A humanoid's knee swings from 0 to 130°, and at each end the shin meets a fixed face in the thigh. Something has to soften that contact.
- Both faces are flat aluminium and meet squarely. Only at the straight end, the shin's face is flat no further than 44 mm from the knee's axis, and then rounds away with a radius of 14 mm. Their distance can be set to suit the part.
- The thigh's face is 38 mm wide. At the straight end it reaches from 29 to 50 mm from the knee's axis; at the bent end there is more length. Along one side of this face stands a wall of the thigh, which the shin passes with a gap of 1.5 mm.
- First touch at 0° and at 130°, with about 3° of give beyond.
- Knee torque: 105 Nm for long, 315 Nm at peak.
- The same part should serve both ends of both knees, which makes 80 a year.
- Dry and dusty; it must stay in place while the leg swings.

Three degrees at 39 mm from the axis is 2 mm of travel. A pad 4 mm thick gives that when squeezed to half, and that sets the thickness.

The area should be as large as the smaller face allows, to keep the pressure down: 18 mm along and 34 mm across, which leaves 1 to 2 mm around it on the thigh. At the straight end the pad's last 4 mm lie past the flat of the shin's face, which has dropped by 0.6 mm at the pad's edge, so this strip touches only within the first degree of give. At 105 Nm the force is 105 / 0.039 = 2.7 kN, or 4.4 MPa. At 315 Nm it is 13 MPa. I expect the pad to give about a fifth in the first case and about half in the second; both are still to be tested. Rubber keeps its volume, so at half its height the pad bulges by about 6 mm on three sides, over the edges of the thigh's face. On the fourth the wall stops it after 2 mm, and it is pressed into the gap beside the shin. Sharp edges would cut into it there. So I ask the thigh's designer to round the edges of both faces by 0.5 mm, and the shin's designer to round the shin's edge at the gap by as much, at both ends of the swing. On the thigh this takes half of the narrowest margin round the pad, whose whole back still lies on the flat. The test at 315 Nm must also show that the pad neither tears nor peels.

Natural rubber springs back well and comes as 4 mm sheet. It should have about 60 Shore A, on which the expected give rests; a softer sheet gives more. A laser cuts the outline, so no mould is needed. The corners have a 2 mm radius, so that they don't start to peel. The plain flat back is glued to the thigh's face, and with no top or bottom the pad fits at either end.

The model, in build123d, has only the pad; the rounded edges belong to the thigh and the shin:

```python
"""Knee bumper."""

import math
from functools import cache
from build123d import *

X = Vector(1, 0, 0)
Y = Vector(0, 1, 0)
Z = Vector(0, 0, 1)
FAR = 1000


def outline(*corners):
    """A polygon of corners (u, v), or (u, v, radius) where they are round."""
    points, edges, ends = [Vector(*c[:2]) for c in corners], [], []
    for k, p in enumerate(points):
        a, b = (points[k - 1] - p).normalized(), (points[(k + 1) % len(points)] - p).normalized()
        r, half = (*corners[k], 0)[2], math.radians(a.get_angle(b)) / 2
        ends.append((p + a * r / math.tan(half), p + (a + b).normalized() * r * (1 / math.sin(half) - 1), p + b * r / math.tan(half), r))
    for k, (start, middle, end, r) in enumerate(ends):
        if (start - ends[k - 1][2]).length > 1e-6:
            edges.append(Edge.make_line(ends[k - 1][2], start))
        if r:
            edges.append(Edge.make_three_point_arc(start, middle, end))
    return Face(Wire(edges))


def oblong(u0, u1, v0, v1, r=0):
    return outline((u0, v0, r), (u1, v0, r), (u1, v1, r), (u0, v1, r))


def sheet_of(axis, at):
    """The sketch plane across an axis: (y, z) across x, (x, z) across y, (x, y) across z."""
    return {"x": Plane.YZ.offset(at), "y": Plane.XZ.offset(-at), "z": Plane.XY.offset(at)}[axis]


def pad(sketch, axis, lo=-FAR, hi=FAR, mode=Mode.ADD):
    extrude(sheet_of(axis, lo) * sketch, hi - lo, dir={"x": X, "y": Y, "z": Z}[axis], mode=mode)


BUMPER = (18, 34, 4)


@cache
def make_bumper():
    a, b, thickness = BUMPER
    with BuildPart() as bumper:
        pad(oblong(-a / 2, a / 2, -b / 2, b / 2, 2), "z", 0, thickness)
    return bumper.part


result = make_bumper()
```
